On the mouse of a wire bonder, the left forefinger key starts a bond, and must move lightly without ever crushing its switch. It swings on a fixed 3 mm pin across the mouse, where it has the room from the middle plane to 12.3 mm left; seen from the pin's axis, the switch's plunger (0.7 N, 0.8 mm travel) lies 63.5 mm ahead, 10 mm left and 0.7 mm up, a rib of the shell 38 to 41 mm ahead and 9 mm up limits the return, and a low wall under the nose, 79 mm ahead, has its top 2.9 mm below the axis. The key forms the left front of a hood 66 mm wide and 26 mm high, up to an arc of 60 mm radius that crosses the middle 42 mm ahead of the pin, and has a twin across the middle; 200 a year, touched all day and wiped with alcohol.

The key is a piece of the hood's curved skin with a lever behind it. At 200 a year I vacuum cast both as one polyurethane piece, with a 2 mm skin, and paint it. Only the hub is machined: a jig holds the key while its bore is reamed.

The nose hangs 0.9 mm above the low wall and lands there when pressed. By then the plunger has moved 0.9 × 63.5 / 79 = 0.72 mm of its 0.8, so a heavy finger should load the wall and not the switch. But only 0.08 mm is left, and castings scatter by some 0.2 mm, so unfitted some keys would still crush their switch. I therefore have each key fitted in its mouse: with a 0.1 mm shim on the plunger the nose must still land on the wall, or the foot is filed until it does; without the shim the switch must click, or the nose's lower edge is filed until it does. The switch's own spring lifts the key again, until the arm meets the shell's rib. Pressing at the nose takes 0.7 × 63.5 / 79 = 0.56 N.

The arm is 4 mm wide and runs back under the shell, in line with the plunger. Its hub is 11.85 mm long with a 3.05 mm bore. That play lets the nose swing 0.05 / 11.85 × 79 = 0.33 mm sideways, and the hub can slide 0.15 mm to the middle. The twin can do the same, so the two close by up to 2 × (0.33 + 0.15) = 0.96 mm: with a gap of 0.8 mm, as at the seam to the shell, the noses could touch and rub. With 0.2 mm of scatter in each casting it comes to 0.96 + 2 × 0.2 = 1.36 mm. The gap between them is therefore 1.4 mm, with each key's inner edge 0.7 mm from the middle plane.

The part in build123d (millimetres):

```python
"""Left button. x points back, y right and z up; the pin's axis lies at x = 44, z = 11, and the middle plane at y = 0."""

import math
from functools import cache
from build123d import *

def sin(angle):
    return math.sin(math.radians(angle))


def cos(angle):
    return math.cos(math.radians(angle))


def polar(radius, angle, centre=(0, 0)):
    return centre[0] + radius * cos(angle), centre[1] + radius * sin(angle)


def both(places):
    """Each place and its mirror image across the middle plane."""
    return [(u, side * v) for u, v in places for side in (-1, 1)]


BOARD_T = 1.6
MOUSE_X, MOUSE_HALF, MOUSE_H, MOUSE_WALL = (-35, 72), 33, 26, 2
BUTTON_X = 2
BUTTON_R = 60
BUTTON_Z = 9
BUTTON_GAP = 0.8  # at the seam to the shell
TWIN_GAP = 1.4  # between the two noses, which tilt and slide on their pin
THUMB_AT = (23, -42.5)
BUTTON_PIN_AT = (44, 11)
BUTTON_BORE = 3.05
BUTTON_HUB_D = 8
BUTTON_HUB_Y = (0.15, 12)
BUTTON_ARM_Y = (8, 12)
BUTTON_STOP_X = (3, 6)
BUTTON_STOP_Z = 20
KEY_BOARD_Z = 2.5
MICRO = (12.7, 5.7, 6.6)
MICRO_PLUNGER = (1.2, 2.9, 1)
MICRO_PLUNGER_X = -2.5
KEYS = [*both([(-17, sum(BUTTON_ARM_Y) / 2)]), (THUMB_AT[0], -18.5)]
ADD, CUT, KEEP = Mode.ADD, Mode.SUBTRACT, Mode.INTERSECT
X, Y, Z = (1, 0, 0), (0, 1, 0), (0, 0, 1)
WAYS = {"x": X, "y": Y, "z": Z}


def across(axis, at):
    return {"x": Plane.YZ.offset(at), "y": Plane.XZ.offset(-at), "z": Plane.XY.offset(at)}[axis]


def outline(points):
    """A polygon; a third number rounds that corner."""
    with BuildSketch() as sketch:
        Polygon(*[p[:2] for p in points], align=None)
        for p in points:
            if len(p) > 2:
                fillet(sketch.vertices().sort_by_distance((*p[:2], 0))[0], p[2])
    return sketch.sketch


def oblong(us, vs, r=0):
    return outline([(u, v, r) if r else (u, v) for u, v in ((us[0], vs[0]), (us[1], vs[0]), (us[1], vs[1]), (us[0], vs[1]))])


def discs(d, places=((0, 0),)):
    with BuildSketch() as sketch:
        with Locations(*places):
            Circle(d / 2)
    return sketch.sketch


def lever(*eyes):
    """Circles (u, v, radius), each joined to the next by its tangents."""
    with BuildSketch() as sketch:
        for (*a, ra), (*b, rb) in zip(eyes, eyes[1:]):
            way, flare = math.degrees(math.atan2(b[1] - a[1], b[0] - a[0])), math.degrees(math.acos((ra - rb) / math.dist(a, b)))
            with BuildLine():
                ThreePointArc(polar(ra, way + flare, a), polar(ra, way + 180, a), polar(ra, way - flare, a))
                Line(polar(ra, way - flare, a), polar(rb, way - flare, b))
                ThreePointArc(polar(rb, way - flare, b), polar(rb, way, b), polar(rb, way + flare, b))
                Line(polar(rb, way + flare, b), polar(ra, way + flare, a))
            make_face()
    return sketch.sketch


def pull(sketch, axis, span, mode=ADD):
    extrude(across(axis, min(span)) * sketch, amount=max(span) - min(span), dir=WAYS[axis], mode=mode)


def block(xs, ys, zs, r=0, mode=ADD):
    pull(oblong(xs, ys, r), "z", zs, mode)


def boss(d, axis, span, places=((0, 0),)):
    pull(discs(d, places), axis, span)


def holes(d, axis, span, places=((0, 0),)):
    pull(discs(d, places), axis, span, CUT)


def half(size):
    return -size / 2, size / 2


KEY_Z = KEY_BOARD_Z + BOARD_T


def mouse_body(inset):
    (nose, tail), wide, high = MOUSE_X, MOUSE_HALF - inset, MOUSE_H - inset
    with BuildPart() as body:
        pull(outline([(nose + inset, 3 - wide, 14 - inset), (tail - inset, -wide - 1, 32 - inset), (tail - inset, wide + 1, 32 - inset), (nose + inset, wide - 3, 14 - inset)]), "z", (-inset, 40))
        with BuildSketch(Plane.XZ):
            with BuildLine():
                ThreePointArc((nose - 5, high - 11), (24, high), (tail + 5, high - 12))
                Polyline((tail + 5, high - 12), (tail + 5, -5), (nose - 5, -5), (nose - 5, high - 11))
            make_face()
        extrude(amount=50, both=True, mode=KEEP)
        fillet(body.faces().sort_by(Axis.Z)[-1].edges(), 11 - inset)
    return body.part


@cache
def mouse_skin():
    with BuildPart() as part:
        add(mouse_body(0))
        add(mouse_body(MOUSE_WALL), mode=CUT)
    return part.part


def mouse_nose(grow):
    """The plan of what lies ahead of the buttons' seam."""
    return discs(2 * (BUTTON_R + grow), [(BUTTON_X - BUTTON_R, 0)])


@cache
def button_casting():
    """The right one. Its arm runs from the pin, under the shell, to a foot on the microswitch, which is filed to fit in the mouse."""
    x, foot, r = KEYS[1][0] + MICRO_PLUNGER_X, KEY_Z + MICRO[2] + MICRO_PLUNGER[2], 3
    with BuildPart() as rib:
        pull(outline([(x - r, foot), (x + r, foot), (0, BUTTON_STOP_Z - 2 * r), (BUTTON_X, BUTTON_STOP_Z - 2 * r), (BUTTON_X, MOUSE_H), (x - r, MOUSE_H)]), "y", BUTTON_ARM_Y)
        add(mouse_body(MOUSE_WALL / 2), mode=KEEP)
    with BuildPart() as part:
        add([mouse_skin(), rib.part])
        pull(mouse_nose(-BUTTON_GAP / 2), "z", (BUTTON_Z, MOUSE_H), KEEP)
        block(half(2 * BUTTON_R), (TWIN_GAP / 2, MOUSE_HALF), (0, MOUSE_H), mode=KEEP)
        pull(lever(*[(u, BUTTON_STOP_Z - r, r) for u in (0, BUTTON_STOP_X[1])], (*BUTTON_PIN_AT, BUTTON_HUB_D / 2)), "y", BUTTON_ARM_Y)
        boss(BUTTON_HUB_D, "y", BUTTON_HUB_Y, [BUTTON_PIN_AT])
    return part.part


@cache
def make_right_button():
    with BuildPart() as part:
        add(button_casting())
        holes(BUTTON_BORE, "y", BUTTON_HUB_Y, [BUTTON_PIN_AT])
    return part.part


with BuildPart() as part:
    mirror(make_right_button(), about=Plane.XZ)

result = part.part
```
